A small solar tracker turns on a servo that hangs shaft down over this part. The part ties the servo's horn to a board. Datum: the shaft's axis and the board's face.

- Board: four 2.5 mm screws on a 36 mm square round the axis.
- Horn, flat face down: hub 7.4 mm, arm 1.6 mm thick, tapering from 6.6 to 4.8 mm wide, its round end centred 15.2 mm out. In the flat face is a well, 4.7 mm wide and 0.8 deep.
- A cross horn should fit too: opposite arm 13.8 mm to its end's centre, short arms 18.3 mm over all and 3.8 wide.
- The shaft's tip is 1.9 mm above the horn's flat face, with a hole 5 mm deep for a 2 × 8 mm tapping screw, head 3.8 × 1.6 mm. The screw must go in at least 4 mm.
- The servo's nose is 4.9 mm above the flat face.
- Torque 0.18 N m; sun, 55 °C; ten a year.

The part has to stop a horn from turning and let a screw reach the shaft from the board side. At 0.18 N m the arm presses with 12 N at 15.2 mm, so a close pocket is enough. I print it in PETG, which keeps its shape at 55 °C, flat side down with the pocket open upward.

The pocket is 1.8 mm deep with 0.1 mm of play a side, and its cross shape takes either horn. It sits in a 38 mm boss that leaves 1.3 mm beyond the arm's end at the pocket floor. The boss ends 3.1 mm below the servo's nose. A 0.7 mm spigot enters the horn's well and stays short of the well's bottom, so the horn seats on the floor.

The screw head lies in a well 1.9 mm deep. Above it 1.7 mm of floor remains, so the screw enters the shaft by 8 − 1.7 − 1.9 = 4.4 mm. The plate is 43 mm square and 3 mm thick, with 3 mm holes.

CAD program (CadQuery, mm):

```python
"""Base."""

import cadquery as cq

HORN_FIT = 0.1
LEAD_IN, BED_CHAMFER, EDGE_R = 0.3, 0.4, 0.8
M2_CLEAR = 2.4
HORN_HUB_D, HORN_ROOT_W, HORN_TIP_D, HORN_ARM = 7.4, 6.6, 4.8, 15.2
BASE_W, BASE_T, BASE_R = 43, 3, 3
BASE_PITCH, BASE_HOLE, BASE_SINK = 36, 3, 4.5
BOSS_D, BOSS_Z, BOSS_R = 38, 5.4, 1.2
POCKET_Z = 3.6  # a single-arm horn lies in the slot on +x
SPARE_ARM, SHORT_SLOT_L, SHORT_SLOT_W = 13.8, 18.5, 4  # slots for the other arms of a cross horn
PAN_SCREW_Z, PAN_SCREW_WELL = 1.9, 4.4  # the head lies inside the underside
SPIGOT_D, SPIGOT_TOP_D, SPIGOT_H = 4.4, 4.2, 0.7  # a layer short of the horn's well, so that the horn seats on the floor
STANDING = (True, True, False)


def horn_pocket(grow=0.0, arm=HORN_ARM):
    """Round hub, and a narrower arm that tapers along +x."""
    neck, tip = HORN_ROOT_W / 2 + grow, HORN_TIP_D / 2 + grow
    lean = (neck - tip) / arm
    rise = (1 - lean**2) ** 0.5
    floor = cq.Workplane("XY", origin=(0, 0, POCKET_Z))
    hub = floor.circle(HORN_HUB_D / 2 + grow).extrude(BOSS_Z - POCKET_Z)
    return (
        floor.moveTo(neck * lean, neck * rise)
        .lineTo(neck * lean, -neck * rise)
        .lineTo(arm + tip * lean, -tip * rise)
        .threePointArc((arm + tip, 0), (arm + tip * lean, tip * rise))
        .close()
        .extrude(BOSS_Z - POCKET_Z)
        .union(hub)
    )


base = (
    cq.Workplane("XY")
    .box(BASE_W, BASE_W, BASE_T, centered=STANDING)
    .edges("|Z")
    .fillet(BASE_R)
    .faces(">Z")
    .edges()
    .fillet(EDGE_R)
    .faces("<Z")
    .edges()
    .chamfer(BED_CHAMFER)
    .union(cq.Workplane("XY").cylinder(BOSS_Z, BOSS_D / 2, centered=STANDING))
    .faces(">Z")
    .edges()
    .fillet(BOSS_R)
)

# cross pocket that keeps the horn from turning
pocket = (
    horn_pocket(HORN_FIT)
    .union(horn_pocket(HORN_FIT, SPARE_ARM).rotate((0, 0, 0), (0, 0, 1), 180))
    .union(
        cq.Workplane("XY", origin=(0, 0, POCKET_Z))
        .slot2D(SHORT_SLOT_L, SHORT_SLOT_W, 90)
        .extrude(BOSS_Z - POCKET_Z)
    )
)
base = base.cut(pocket)
rim = base.faces(">Z").val().innerWires()[0]
base = base.newObject(rim.Edges()).chamfer(LEAD_IN)

# spigot in the horn's well, and the seat of the screw from below
spigot = cq.Solid.makeCone(SPIGOT_D / 2, SPIGOT_TOP_D / 2, SPIGOT_H, pnt=cq.Vector(0, 0, POCKET_Z))
base = (
    base.union(cq.Workplane(obj=spigot))
    .faces("<Z")
    .workplane(origin=(0, 0, 0))
    .cboreHole(M2_CLEAR, PAN_SCREW_WELL, PAN_SCREW_Z)
)

# holes for screwing it to a board
base = (
    base.copyWorkplane(cq.Workplane("XY", origin=(0, 0, BASE_T)))
    .rarray(BASE_PITCH, BASE_PITCH, 2, 2)
    .cskHole(BASE_HOLE, BASE_SINK, 90)
)

result = base
```
